A drone's two battery packs stand in a box that hangs through its lower deck. Your part is the box's end wall, the same at front and rear.

Datum is the upper face of the box's floor, which is 143 mm wide. The wall stands on it, flush with the floor's edges. An angle outside the foot reaches 6.5 mm above the datum. A second angle, 126 mm long with a 12 mm leg, hangs the wall from the deck's underside at 123 mm. The deck's upper face is at 125.5 mm, and its opening is 144 mm wide. The wall should also line that raw edge; up to 10 mm above the deck is free. Side walls butt against its inner face.

The packs weigh 4.7 kg together. In a 4 g landing one end wall may carry half, 92 N. Damp air, foam-padded packs. 240 a year.

The wall works as a hanger: the floor pulls down on it and the deck angle holds it up. Spread over the full width, 92 N is tiny, about 0.3 MPa in a 2 mm sheet. So I choose the sheet for handling, low mass and insulation beside the packs: phenolic laminate, cut with a router. A laser would char its edges and drive harmful fumes out of the resin.

It is a plain rectangle, 143 x 131.5 mm. The width matches the floor and leaves 0.5 mm at each side of the deck's opening. The height brings its top 6 mm above the deck, so a pack slides past laminate and not past the cut edge of the metal.

Both angles are bonded on, so the wall has no holes. The lower bond is the smaller: 143 x 6.5 mm, or 930 mm², which takes 92 N at 0.1 MPa.

The part in FreeCAD (millimetres):

```python
"""Well end panel, drawn lying flat and centred on the origin.

In place it stands on one of its 143 mm edges; that edge is the datum, 65.75 mm from the origin.
"""

import FreeCAD as App
import Part
from FreeCAD import Vector

ARM_Z = 302
DECK_GAP = 56
FLOOR = ARM_Z - DECK_GAP / 2
PANEL_T = 2
WELL_W = 146
WELL_L = 116
WELL_Z = 145
ANGLE_T = 1.5
WELL_BOX = (WELL_W - 2 * ANGLE_T, WELL_L - 2 * ANGLE_T)  # over the panels
WELL_FLOOR = WELL_Z + ANGLE_T + PANEL_T
WELL_TOP = FLOOR + 6  # the panels line the opening in the deck
WELL_H = WELL_TOP - WELL_FLOOR
width = WELL_BOX[0]
length = WELL_H
thickness = PANEL_T

piece = Part.makeBox(width, length, thickness, Vector(-width / 2, -length / 2, 0))

result = piece
Part.show(result)
```
